This floor carries a whole recirculating chiller on the bench; 1,500 a year.

- Origin on the bench, below the middle of the front; x right, y back, z up, in mm.
- Feet 20 high, M6 studs: x ±160, y 40 and 400. They bear 42 kg plus 7.5 kg of liquid.
- Compressor, 9.5 kg, M6 studs: x -65 and 105, y 275 and 345.
- Condenser plates and deck posts, M4 from below: x ±166, y 68, 108 and 365. Drier clip, M4: x -157, y 232.
- Skins, M4 from outside: front lip underneath, x ±172, y 14; rear, x ±120, z 34; sides, y 125 and 355, z 34.
- Skin faces: sides x ±186.5, rear y 439. Front and rear skins turn 25 mm along the sides.
- Once the skins are on, nobody can hold a nut inside. Drips of water and glycol may fall on it.

Everything heavy stands between four feet, so stiffness matters most. The full unit weighs 49.5 x 9.81 = 486 N. With all of it halfway between front and rear feet, a flat 2 mm plate would sag 486 x 360³ / (48 x 210,000 x 248) = 9 mm. Side flanges, 25 mm high over all, raise the second moment of area from 248 to about 17,000 mm⁴, and the sag falls below 0.2 mm.

I laser-cut and fold the base from 2 mm galvanised sheet, which resists drips without painting.

The side flanges run only from y 27 to 413. That leaves the corners to the returns of the front and rear skins, with 2 mm to spare. The front edge stays flat, and the front skin's lip passes beneath it.

Screws that come from outside need captive threads, so their holes are 5.4 mm, for M4 clinch nuts. The feet get 8.7 mm holes for M6 clinch nuts. Plates and posts are screwed from below through 5 mm clearance holes.

The model, in CadQuery:

```python
"""Base."""

import cadquery as cq

SKIN, BASE_T = 1, 2  # panels, base
FLANGE = 25
M4_CLINCH = 5.4
M6_CLINCH = 8.7
SHEET_CLEAR = 5
WIDTH = 375
DEPTH = 440
FOOT_H = 20
FEET = [(x, y) for x in (-160, 160) for y in (40, DEPTH - 40)]
HOOD_PLAY = 0.2  # room for the powder coat on each side
SIDE, FLOOR = WIDTH / 2 - SKIN - HOOD_PLAY, FOOT_H + BASE_T
FRAME_X = 166
UPRIGHT_Y = 365
COMPRESSOR_AT = cq.Vector(20, 310)
MOUNTS = [(COMPRESSOR_AT.x + x, COMPRESSOR_AT.y + y) for y in (-35, 35) for x in (-85, 85)]
COIL_IN = -128
CLIP_D = 20
CLIP_ARM = 18
CAPILLARY_R = CLIP_D / 2 + 1.2
DRIER_AT = cq.Vector(COIL_IN - CAPILLARY_R, 200)
DRIER_SCREW = (DRIER_AT.x - CLIP_ARM, DRIER_AT.y + 32)
HOOD_SCREWS = [(125, 34), (355, 34)]  # the left side mirrors the right
FRONT_SCREWS = [(x, 14) for x in (-172, 172)]
REAR_SCREWS = [(x, 34) for x in (-120, 120)]
FRAME_SCREWS = [(x, y) for x in (-FRAME_X, FRAME_X) for y in (68, 108, UPRIGHT_Y)]

flat = SIDE - 2 * BASE_T

# Floor with the rear flange. Inside radius of the folds: one thickness.
rear = (
    cq.Workplane("XY", origin=(0, 3, FOOT_H))
    .box(2 * (flat - 1), DEPTH - SKIN - 3, FLANGE, centered=(True, False, False))
    .edges("|X and <Z and >Y")
    .fillet(2 * BASE_T)
    .faces("|X or >Z or <Y")
    .shell(-BASE_T)
)

# Floor with the two side flanges
sides = (
    cq.Workplane("XY", origin=(0, FLANGE + 2, FOOT_H))
    .box(2 * SIDE, DEPTH - 2 * (FLANGE + 2) , FLANGE, centered=(True, False, False))
    .edges("|Y and <Z")
    .fillet(2 * BASE_T)
    .faces("|Y or >Z")
    .shell(-BASE_T)
)

base = rear.union(sides)

# Holes through the floor
base = (
    base.copyWorkplane(cq.Workplane("XY", origin=(0, 0, FLOOR)))
    .pushPoints(FEET)
    .hole(M6_CLINCH, BASE_T)
    .pushPoints([DRIER_SCREW, *FRONT_SCREWS])
    .hole(M4_CLINCH, BASE_T)
    .pushPoints(MOUNTS)
    .hole(6, BASE_T)
    .pushPoints(FRAME_SCREWS)
    .hole(SHEET_CLEAR, BASE_T)
)

# Holes through both side flanges
base = (
    base.copyWorkplane(cq.Workplane("YZ", origin=(SIDE, 0, 0)))
    .pushPoints(HOOD_SCREWS)
    .hole(M4_CLINCH)
)

# Holes through the rear flange
base = (
    base.copyWorkplane(cq.Workplane("XZ", origin=(0, DEPTH - SKIN - BASE_T, 0)))
    .pushPoints(REAR_SCREWS)
    .hole(M4_CLINCH, BASE_T)
)

result = base
```
